- Four of these pins align the punch plate, the floating stripper and the die plate of a stamping tool. Alignment must hold within 0.005 mm a side at each bush.
- Depths are measured down from the top of the punch plate.
- Punch plate: 20 mm thick, 16 mm bore, with a recess 20 mm wide and 5.1 mm deep in its top. A flat backing plate covers it.
- Stripper bush: 16 mm bore to JS5 (0.004 mm either way), 20 mm long. It lies at 34 to 54 mm when free and 4 mm higher at the bottom of the stroke.
- Die bush: 16 mm bore to JS5, 20 mm long. It starts at 50.6 mm with the ram down and at 75.6 mm with the ram up. The pin must never leave it in work.
- Under the die bush, holes at least 17 mm wide run on to 122 mm.
- 25 mm stroke at up to 400 a minute, sliding at up to 520 mm/s, oiled by hand.
- 80 a year.

Length comes first. The die bush begins 75.6 mm down when the ram is up, so a 90 mm pin is still 14.4 mm inside it. The pin never has to find the bush again at speed.

It is turned from 100Cr6, hardened and ground, because it slides in close bushes. The running part is 15.99 mm, which gives the 0.005 mm a side only at exact sizes. Ground to js5, the pin too can be 0.004 mm off, and the gap can then reach 0.009 mm a side, 0.004 mm too much. So choose two bushes for each pin whose bores agree within 0.002 mm, and grind the pin 0.006 to 0.01 mm under the larger bore. That leaves 0.002 to 0.005 mm a side. The tip tapers over 2 mm for the first entry.

Eleven round grooves, 0.3 mm deep and 5 mm apart, hold oil. They cover most of the length that works in the two bushes.

In the punch plate the pin is 16.03 mm, a press fit of 0.03 mm that keeps it square. This seat begins with a ground lead-in, 0.5 mm long, because a sharp step of 0.02 mm a side would scrape the bore as the pin is pressed in. A head 19 mm wide and 5 mm high lies in the recess under the backing plate, so friction in the bushes cannot draw the pin out either way. An undercut below the head gives the grinding wheel its run-out. It runs on up to the head at 15.4 mm diameter. A round groove alone would end 0.27 mm short of the head and leave a rim that the wheel does not reach, 0.17 mm of which would enter the bore.

The tip also has an M5 thread, 10 mm deep.

The part in OpenSCAD (millimetres):

```openscad
// Inner pin, standing on its tip at z = 0. The top of the punch plate is at z = 90, so a depth below it is 90 - z.

$fn = 96;

STRIPPER_T = 20;
STRIPPER_BACK_T = 9.8;
HOLDER_T = 20;
TRAVEL = 4;
RESERVE = 0.2;  // stripper travel left at the bottom of the stroke
PRESS = 0.03;
LEAD = 0.5;  // ground lead-in of the press fit
UNDERCUT_R = 1;  // run-out for the grinding wheel
UNDERCUT_DEPTH = 0.3;
PIN_D = 16;
PIN_PROUD = 36;
PIN_M = 5;
PIN_TAP = 10;
PIN_HEAD_D = 19;
PIN_GROOVE_PITCH = 5;
PIN_GROOVES = [for (k = [1:11]) PIN_GROOVE_PITCH * k + UNDERCUT_R];  // for oil, as round as the undercuts
PIN_PLAY = 0.01;
HEAD_H = 5;
TAP_DRILL = 4.2;  // for M5
RUN_OUT = 4;  // the tap drill goes on past the thread
PUNCH_L = HOLDER_T + RESERVE + STRIPPER_BACK_T + STRIPPER_T;  // to the stripper's face at the bottom of the stroke
PIN_L = PUNCH_L + TRAVEL + PIN_PROUD;
eps = 0.01;

// A round body from its half section, as [diameter, z], with round undercuts at ground shoulders.
module turned(outline, undercuts = []) {
    rotate_extrude()
        difference() {
            polygon([for (p = outline) [p[0] / 2, p[1]]]);
            for (u = undercuts)
                translate([u[0] / 2 - UNDERCUT_DEPTH + UNDERCUT_R, u[1]])
                    circle(r = UNDERCUT_R);
        }
}

// A countersunk hole, up from z = 0.
module countersunk_hole(r, sink_r, depth, angle) {
    slope = tan(angle / 2);
    translate([0, 0, -eps]) {
        cylinder(h = depth + eps, r = r);
        cylinder(h = sink_r / slope + eps, r1 = sink_r + eps * slope, r2 = 0);
    }
}

d = PIN_D - PIN_PLAY;
seat = PIN_D + PRESS;
runs = PIN_L - HOLDER_T;
under_head = PIN_L - HEAD_H;
neck = PIN_D - 2 * UNDERCUT_DEPTH;  // takes the undercut on up to the head

difference() {
    turned([[0, 0], [d - 2, 0], [d, 2], [d, runs], [seat, runs + LEAD],
            [seat, under_head - UNDERCUT_R], [neck, under_head - UNDERCUT_R], [neck, under_head],
            [PIN_HEAD_D, under_head], [PIN_HEAD_D, PIN_L], [0, PIN_L]],
           [for (z = concat(PIN_GROOVES, [under_head - UNDERCUT_R])) [PIN_D, z]]);
    countersunk_hole(PIN_M / 2, PIN_M / 2 + 0.5, PIN_TAP, 60);
    translate([0, 0, -eps])
        cylinder(h = PIN_TAP + RUN_OUT + eps, d = TAP_DRILL);
}
```
